Hollow shaft for a robot joint's motor, driving a strain-wave gear. Positions run from the rear bearing's inner face, positive toward the brake.

- Gear cam: Ø35 pilot, −53.6 to −49.6; four M3 screws on Ø28.5, entering 5 mm.
- Grease seal on Ø35: −48.6 to −44.6.
- Bearings 35 × 47 × 7: −43 to −36, and 0 to 7.
- Magnet ring, bore Ø58, bonded: −35 to −11.
- Brake: friction ring against the rear bearing's inner ring, 7 to 9.9; loose star on Ø35 from 9.9; washer with a hole 33.2 across flats at 11.8; disc spring; M35 × 1 nut, 13.8 to 17.4, which clamps them all with 580 N.
- Encoder ring, bore Ø32, pressed on: 17.9 to 20.4.
- Tube seal, Ø26 × 4, inside the end at 20.4.
- A Ø20.6 tube passes through, turning separately.
- 5.1 N m peak, 2400 rpm, 290 N thrust either way.
- 1000 a year.

Torque hardly matters here: 5.1 N m on a Ø35/22 section gives under 1 MPa. The neighbours' seats decide the shape.

I turn it from heat-treated 42CrMo4, harden it under the grease seal, where a lip rubs at 2400 rpm, and grind the journals. They are 0.01 mm over size for a light press.

The Ø22 bore leaves 0.7 mm around the tube. Its wall also has room for four M3 threads. Ø39 collars stop both bearings' inner rings. The rear one takes the thrust: toward the brake its collar bears it, and toward the gear the nut does, whose 580 N through the brake's parts outweigh the 290 N. The magnet hub is 0.04 mm under its ring for adhesive, with a Ø61 flange as a stop.

Two flats, 33 mm apart, cross the nut's thread and hold the washer, so brake slip cannot turn the nut. The end steps down to Ø32, which gives the encoder ring its seat and a shoulder to stop on.

The part in CadQuery (millimetres):

```python
"""Large motor shaft. z points toward the brake; the rear bearing's inner face, from which the brief measures, lies at z = 1.1."""

import cadquery as cq

PITCH = 0.5  # M3
TAP_DRILL = 2.5
FIT = 0.04  # comes off the magnets' bonded seat
BEARING_PRESS = 0.01  # k5 journals
RING_PRESS = 0.02
LEAD_IN = 0.5
PILOT = 4  # depth of the motor shaft's pilot
CAM_WEB = 3
WAVE_T = 0.6
SEAL_W = 4
STAR_Z = 1
STAR_T = 1.9
FLATS_Z = STAR_Z + STAR_T - 0.3
MOTOR_RING_Z = 9
RING_T = 2.5
SHAFT_END = MOTOR_RING_Z + RING_T

journal_d, bearing_w, inner_d = 35, 7, 39  # 61807
clamp_l = 4
shaft_bore, ring_seat = 22, 32
tube_seal_d, tube_seal_w = 26, 4
lip, end_turn = 1.9, 6
flats = 33
cam_pcd, cam_m, cam_l = 28.5, 3, 8

drop = 92.5
spline_l, race_w = 28, 17
cam_w = 12
rotor_bore, stack = 58, 24
CAM_N = 4

z_gear = -drop + race_w  # output bearing to circular spline
z_plate = z_gear + spline_l  # circular spline to bearing plate
z_washer = z_plate + SEAL_W + 1  # floor of the front bearing's seat
z_hub = z_washer + WAVE_T + bearing_w
z_stack = z_hub + 1
z_under = z_stack + stack + end_turn + 1
z_rear = z_under + clamp_l  # the rear bearing, on its clamp ring
z_deck = z_rear + bearing_w + lip  # top of the bulkhead

# A lip seal in the motor shaft's end keeps the gear's grease from the encoders, and follows the cable tube's run-out.
floor = z_deck + SHAFT_END - tube_seal_w

bore = shaft_bore / 2
journal = (journal_d + BEARING_PRESS) / 2
hub = (rotor_bore - FIT) / 2
collar = inner_d / 2
seat = (ring_seat + RING_PRESS) / 2
pocket = tube_seal_d / 2

front = z_plate - 1 - min(PILOT, cam_w - CAM_WEB - 1)
back = z_stack + stack
ring = z_deck + MOTOR_RING_Z
top = z_deck + SHAFT_END

motor_shaft_profile = [
    (bore, front), (journal - 0.3, front), (journal, front + 0.3), (journal, z_hub),
    (collar, z_hub), (collar, z_stack), (hub - LEAD_IN, z_stack), (hub, z_stack + LEAD_IN),
    (hub, back), (hub + 1.5, back), (hub + 1.5, back + 1.5), (collar, back + 1.5),
    (collar, z_rear), (journal, z_rear), (journal, ring - LEAD_IN), (journal - LEAD_IN, ring),
    (seat, ring), (seat, top - 0.3), (seat - 0.3, top), (pocket + 0.3, top),
    (pocket, top - 0.3), (pocket, floor), (bore, floor),
]
part = cq.Workplane("XZ").polyline(motor_shaft_profile).close().revolve(360, (0, 0, 0), (0, 1, 0))

# A blind tapped hole, up from z = 0.
cam_thread = cam_l - CAM_WEB + 2 * PITCH
core, deep = TAP_DRILL / 2, cam_thread + 2 * PITCH
tapped = (
    cq.Workplane("XZ")
    .polyline([(0, 0), (cam_m / 2, 0), (cam_m / 2, cam_thread), (core, cam_thread), (core, deep), (0, deep + 0.6 * core)])
    .close()
    .revolve(360, (0, 0, 0), (0, 1, 0))
    .val()
)
cam_holes = (
    cq.Workplane("XY", origin=(0, 0, front))
    .polarArray(cam_pcd / 2, 180 / CAM_N, 360, CAM_N)
    .eachpoint(lambda loc: tapped.moved(loc), True)
)

flat_cuts = (
    cq.Workplane("XY", origin=(0, 0, z_deck + FLATS_Z))
    .rarray(1, flats + 2, 1, 2)
    .rect(journal_d, 2)
    .extrude(MOTOR_RING_Z)
)

result = part.cut(cam_holes).cut(flat_cuts)
```
